An electrician pulls this handle to open a switch in a warm switchboard.
- It goes on the end of a 15 mm steel rod, which has a shoulder and an M12 x 1.75 stud 28 mm long. The first 3 mm of the stud has no full thread.
- It must seat firmly on the shoulder.
- Hand force: up to 250 N sideways, centred about 46 mm from the shoulder.
- It should insulate the hand from the metal, not slip out of it, and have no sharp edges.
- Black, wear-resistant, up to 40 °C around it.
- One a switch, so 10,000 a year.

Bakelite insulates, wears well and is black right through. I compression mould it on a threaded core, so the M12 thread needs no insert.

The grip is 68 mm long. It swells from 17 mm at the foot to 25 mm at 46 mm, then narrows to 13 mm. The belly sits where the hand pulls and keeps it from sliding off. It is also the widest point, so the mould parts there and both halves draw freely.

The first 4 mm of the bore is opened to 12.4 mm. This clears the stud's run-out and lets the foot seat on the shoulder. The thread ends at 30 mm, just past the stud, and a narrower hole runs on to 52 mm so that the belly isn't one thick lump.

Where the stud ends, 250 N x 18 mm bends a 22 mm section with a 12 mm bore: about 5 MPa, which brittle bakelite can take.

The foot's outer rim stands 1 mm proud of the rod, where a finger can reach it, and left square it would be a sharp edge. So it has a 0.8 mm radius, like the top; that leaves the foot flat out to 15.5 mm, enough for the 15 mm shoulder.

The model, in FreeCAD:

```python
"""Grip."""

import math

import FreeCAD as App
import Part
from FreeCAD import Vector

DRAFT = 1
STUD_D, STUD_L, RUN_OUT, GRIP_DEPTH = 12, 28, 3, 52  # M12
MOUTH_D, MOUTH_L = 12.4, RUN_OUT + 1  # the grip clears the thread's run-out and seats on the shoulder
GRIP_L, GRIP_BELLY, GRIP_FOOT_D, GRIP_D, GRIP_TOP_D = 68, 46, 17, 25, 13

points = [(STUD_D / 2, 0), (GRIP_FOOT_D / 2, 0), (GRIP_D / 2, GRIP_BELLY), (GRIP_TOP_D / 2, GRIP_L), (0, GRIP_L),
          (0, GRIP_DEPTH), (STUD_D / 2 - 1.5, GRIP_DEPTH), (STUD_D / 2 - 1, STUD_L + 2), (STUD_D / 2, STUD_L + 2)]
profile = Part.makePolygon([Vector(x, 0, z) for x, z in points + points[:1]])
grip = Part.Face(profile).revolve(Vector(0, 0, 0), Vector(0, 0, 1), 360)

# The top's edge and the foot's outer rim; the bore's edge at the foot stays out
rims = [e for e in grip.Edges if isinstance(e.Curve, Part.Circle)
        and (e.CenterOfMass.z > GRIP_L - 0.01 or (e.CenterOfMass.z < 0.01 and e.Curve.Radius > GRIP_FOOT_D / 2 - 0.01))]
grip = grip.makeFillet(0.8, rims)

mouth = Part.makeCone(MOUTH_D / 2 + MOUTH_L * math.tan(math.radians(DRAFT)), MOUTH_D / 2, MOUTH_L)
grip = grip.cut(mouth)

result = grip
Part.show(result)
```
